- Fixed body of a geared joint drive in a wearable robot. It joins output bearing, gear ring, motor and supporting link.
- Datum: the face against the link; depths run into the drive.
- Crossed roller bearing 40 × 56 × 8 from depth 1.3. Its outer ring is held here; its inner ring, 47.5 across, turns.
- From 9.3 to 24.5, a spacer and the fixed gear ring, both 70 mm. Then the motor cup's 70 mm spigot.
- Eight M3 × 25 bolts on a 64 mm circle clamp this stack from the link side. Threads start at 24.5; heads lie below the face.
- The link uses M5 screws on the same circle, midway between the bolts, and 3 mm dowels at ±11.25° and ±123.75° from one M5 screw.
- A cover of 76.6 mm bore surrounds it.
- 48 N m of torque, 54 N m of tipping.
- 200 a year.

Gear ring and bearing must share one axis, so I turn the housing and bore both seats, 56 and 70 mm, in one chucking. Aluminium would be lighter, but over a 30 K rise its 56 mm seat grows 0.02 mm more than the steel ring and lets it loose. I use 42CrMo4, nickel-plated.

The outside is 76 mm, which leaves a 3 mm wall round the gear. The body is 27.5 mm long, so the motor cup's spigot enters by 3 mm. A 1.3 mm lip of 49.1 mm bore holds the outer ring and clears the turning one.

All holes sit in the thick ring beside the bearing. Counterbores 6.2 mm deep hide the M3 heads and leave 25 − (24.5 − 6.2) = 6.7 mm of bolt in the motor cup. Only 1 mm remains between counterbore and bearing seat, the thinnest place. Eight M5 threads, 9.3 mm long, and four dowel holes let the same housing fit different links.

The model, in CadQuery:

```python
"""Shoulder housing. The face against the link lies at z = 0.5, and z runs into the drive."""

import math
import cadquery as cq

CLEAR = {2: 2.4, 2.5: 2.9, 3: 3.4, 4: 4.5, 5: 5.5}
LEAD_IN = 0.3
PIN_PRESS = 0.02
FACE_Z = 0.5
BEARING_Z = 1.8
FLOOR_Z = 9.8
RIM_Z = 28
FOOT_DOWEL, HOUSING_DOWELS = (3, 8), (11.25, 123.75)  # a housing has these holes on both sides of its first screw, and two of them are used
DRIVES = {
    "Shoulder": dict(spline=70, pcd=64, bolt=3, bore=40, race=56, housing=76, foot_bolt=5),
}


def polar(r, angle):
    return r * math.cos(math.radians(angle)), r * math.sin(math.radians(angle))


def circle_of(d, count, start=0):
    return [polar(d / 2, start + k * 360 / count) for k in range(count)]


def pegs(d, start, end, spots):
    return cq.Workplane("XY", origin=(0, 0, start)).pushPoints(spots).circle(d / 2).extrude(end - start)


def race_radii(size):
    """Outer radius of the output bearing's inner ring, and inner radius of its outer ring."""
    middle = (size["bore"] + size["race"]) / 4
    return middle - 0.25, middle + 0.25


def bolt_spots(size):
    return circle_of(size["pcd"], 8, 22.5)


def housing_dowels(size):
    return [polar(size["pcd"] / 2, s * a) for a in HOUSING_DOWELS for s in (-1, 1)]


def counterbore(size):
    """Diameter and depth of the sink for a through bolt."""
    return 2 * size["bolt"], size["bolt"] + 3.2


def housing_profile(size):
    lip, race, bore, out, c = race_radii(size)[1] + 0.3, size["race"] / 2, size["spline"] / 2, size["housing"] / 2, LEAD_IN
    return [(lip, FACE_Z), (out - 2 * c, FACE_Z), (out, FACE_Z + 2 * c), (out, RIM_Z - c), (out - c, RIM_Z), (bore + c, RIM_Z), (bore, RIM_Z - c), (bore, FLOOR_Z), (race + c, FLOOR_Z), (race, FLOOR_Z - c), (race, BEARING_Z), (lip, BEARING_Z)]


def make_drive_housing(kind):
    size = DRIVES[kind]
    sink, deep = counterbore(size)
    return (
        cq.Workplane("XZ")
        .polyline(housing_profile(size))
        .close()
        .revolve(360, (0, 0, 0), (0, 1, 0))  # H7 for the circular spline; the bearing's seat is faced to the measured width of its ring
        .cut(pegs(CLEAR[size["bolt"]], 0, FLOOR_Z, bolt_spots(size)))
        .cut(pegs(sink, 0, FACE_Z + deep, bolt_spots(size)))
        .cut(pegs(size["foot_bolt"], 0, FLOOR_Z, circle_of(size["pcd"], 8)))
        .cut(pegs(FOOT_DOWEL[0] - PIN_PRESS, 0, FLOOR_Z, housing_dowels(size)))
    )


result = make_drive_housing("Shoulder")
```
